- Lets a controller count the turns of a cord spool after a power cut: it drives a second wheel, and a sensor reads a magnet on each.
- Datum: the spool's axis, and the shoulder at its end, z = 0.
- From the shoulder stands a spigot, 5 mm across and 2.2 long. A magnet, 5 x 2, must sit centred beyond it with its face free.
- The second wheel has 20 teeth of module 0.5. Its axis is 9.85 mm away, and it spans z = 0 to 4.2.
- The two tooth counts must share no factor. The spool makes up to five turns.
- Room: a round well 11.8 mm across, z = -0.3 to 6.1.
- Load: only the friction of one small bearing.
- Dry, at up to 120 rpm, both ways.
- 40 a year.

With 19 teeth the pitch radii add up to 9.75 mm, which leaves 0.1 mm of the given distance as play. 19 and 20 share no factor, so the pair of angles repeats only after 20 spool turns, well beyond five.

Each tooth is thinned by 0.08 mm. If the mating wheel is cut the same way, the backlash is about 0.23 mm with the extra centre distance, or 2.7° at the second wheel. One spool turn shifts the two readings by 18°, so the turns can't be confused.

One plain bore of 5.03 mm takes both spigot and magnet, bonded in. The wheel is 4.2 mm wide, so the magnet ends flush with its face. Between bore and tooth root remain 1.6 mm. The outside, 10.5 mm, clears the well.

Brass is not magnetic, so it leaves the magnet's field alone, and it turns and hobs cleanly at this size.

The part in build123d (millimetres):

```python
"""Spool wheel."""

import math
from build123d import *

BOND_PLAY = 0.03
WHEEL_W = 4.2
MODULE = 0.5
SPOOL_TEETH = 19
BACKLASH = 0.08
MAGNET_D = 5


def polar(r, angle):
    return r * math.cos(math.radians(angle)), r * math.sin(math.radians(angle))


def tooth_half(r, pitch_r, teeth, play):
    """Half the angle of a 20 degree involute tooth at radius r."""
    base = pitch_r * math.cos(math.radians(20))
    at_pitch, at_r = (math.tan(a) - a for a in (math.acos(min(base / q, 1)) for q in (pitch_r, r)))
    return 90 / teeth + math.degrees(at_pitch - at_r - play / 4 / pitch_r)


def encoder_wheel(teeth):
    pitch_r = MODULE * teeth / 2
    radii = (pitch_r - 1.25 * MODULE, pitch_r, pitch_r + MODULE)
    flanks = [[polar(r, 360 * k / teeth - side * tooth_half(r, pitch_r, teeth, 2 * BACKLASH)) for r in radii[::side]] for k in range(teeth) for side in (1, -1)]
    with BuildPart() as part:
        with BuildSketch():
            with BuildLine():
                for a, b in zip(flanks, flanks[1:] + flanks[:1]):
                    ThreePointArc(*a)
                    Line(a[-1], b[0])
            make_face()
        extrude(amount=WHEEL_W)
    return part.part


with BuildPart() as part:
    add(encoder_wheel(SPOOL_TEETH))
    Hole((MAGNET_D + BOND_PLAY) / 2)

result = part.part
```
